The fixed tube round a jack's ram guides an 84.94 mm bronze bush and must pass a 135 mm table opening with its grease nipples, 10.5 mm high, in place. Upwards from the foot's flange, the foot's 84.96 mm spigot has eight M6 threads at 38 mm, and the head's flange sits at 496 mm, its spigot having four M6 threads at 478 mm; four screw heads, 13 mm wide and 8 mm high, stand on the foot on a 100 mm circle, and a key strip inside, with six M6 threads spaced 66 mm apart from 75 mm up, brings in 44 N m. The threads of foot and head are evenly spaced round the axis, one of each in line with the strip; the four screw heads stand 90° apart, the first 22.5° anticlockwise from the strip, seen from above. A grease gun reaches the nut at 260 mm, opposite the strip, through an M20 x 1 port; nipples feed the bush at 281 mm and, 45° from the strip, the head at 485 mm; the tube must breathe, and 300 are needed a year.

One plain bore serves the foot, the bush and the head, so I bore an S355 tube to 85 mm from end to end on a long-bed lathe. That leaves the bush 0.06 mm of play. Chamfers of 1 mm lead the spigots in.

The outside is 100 mm. Behind the grease port's 26 mm spot face, the 7.5 mm wall still holds 5.5 mm of thread. The nipples sit on spot faces 49 mm from the axis, so their tips reach 59.5 mm, inside the opening's 67.5 mm.

The screw heads on the foot would stand under the tube's wall. Four notches, 15 mm wide and 16 mm high, clear them.

The 44 N m leaves through the eight foot screws: 44 / 0.0425 / 8 = 130 N each. All screw holes are 6.6 mm with flat spot faces, because a head would rock on the round surface. An M10 x 1 hole at 60 mm takes a breather.

CAD program (CadQuery, mm):

```python
"""Guide tube."""

import math

import cadquery as cq

LEAD_IN = 1
CLEAR = {6: 6.6, 8: 9}
HEAD_ROOM = 15
NIPPLE_D = 6
COLLAR_ANGLES = [22.5 + 90 * k for k in range(4)]
SPOT_D = 11
TUBE_D = 100
TUBE_L = 496
NOTCH_H, LOWER_Z, UPPER_DROP, PORT_Z = 16, 38, 18, 260
LOWER_ANGLES = range(0, 360, 45)
UPPER_ANGLES = range(0, 360, 90)
LOWER_SEAT, UPPER_SEAT, PORT_SEAT, VENT_SEAT = 49.5, 48.5, 48, 49  # spot faces, from the axis
PORT_ANGLE = 270
PORT_D = 20
PORT_SPOT = 26
TUBE_BORE = 85
STRIP_L = 360
STRIP_Z = 60
STRIP_ANGLE = 90
STRIP_SCREWS = 6
STRIP_PITCH = 66
VENT_D, VENT_SPOT, VENT_Z, VENT_ANGLE = 10, 16, 60, 45
HEAD_FEED_DROP = 11  # nipple for the head bush, above the breather
FLANGE_T = 12
GUIDE_L = 30


def radial(r, angle, z):
    """A plane at radius r whose z points away from the axis and whose x lies along it."""
    c, s = math.cos(math.radians(angle)), math.sin(math.radians(angle))
    return cq.Plane(origin=(r * c, r * s, z), xDir=(0, 0, -1), normal=(c, s, 0))


STRIP_HOLES = [STRIP_L / 2 + STRIP_PITCH * (k - (STRIP_SCREWS - 1) / 2) for k in range(STRIP_SCREWS)]

STRIP_SEATS = [radial(UPPER_SEAT, STRIP_ANGLE, STRIP_Z + z) for z in STRIP_HOLES]
GREASE_PORT, TUBE_VENT = radial(PORT_SEAT, PORT_ANGLE, PORT_Z), radial(VENT_SEAT, VENT_ANGLE, VENT_Z)
TUBE_FEEDS = [radial(VENT_SEAT, VENT_ANGLE, z) for z in (PORT_Z + (FLANGE_T + GUIDE_L) / 2, TUBE_L - HEAD_FEED_DROP)]
TUBE_SCREW_HOLES = ([(radial(LOWER_SEAT, a, LOWER_Z), CLEAR[6], SPOT_D) for a in LOWER_ANGLES]
                    + [(radial(UPPER_SEAT, a, TUBE_L - UPPER_DROP), CLEAR[6], SPOT_D) for a in UPPER_ANGLES]
                    + [(place, CLEAR[6], SPOT_D) for place in STRIP_SEATS])
TUBE_PORTS = [(GREASE_PORT, PORT_D, PORT_SPOT), (TUBE_VENT, VENT_D, VENT_SPOT), *[(place, NIPPLE_D, SPOT_D) for place in TUBE_FEEDS]]

tube = (
    cq.Workplane("XY")
    .circle(TUBE_D / 2)
    .circle(TUBE_BORE / 2)
    .extrude(TUBE_L)
    .edges(cq.selectors.RadiusNthSelector(0))
    .chamfer(LEAD_IN)
)

for a in COLLAR_ANGLES:  # notches over the collar screws
    tube = tube.cut(cq.Workplane(radial(TUBE_D / 2, a, 0)).box(2 * NOTCH_H, HEAD_ROOM, TUBE_D / 4))

for place, d, spot in TUBE_SCREW_HOLES + TUBE_PORTS:
    tube = tube.cut(cq.Workplane(place).circle(spot / 2).extrude(TUBE_D - TUBE_BORE))
    tube = tube.cut(cq.Workplane(place).circle(d / 2).extrude(TUBE_BORE - TUBE_D))

result = tube
```
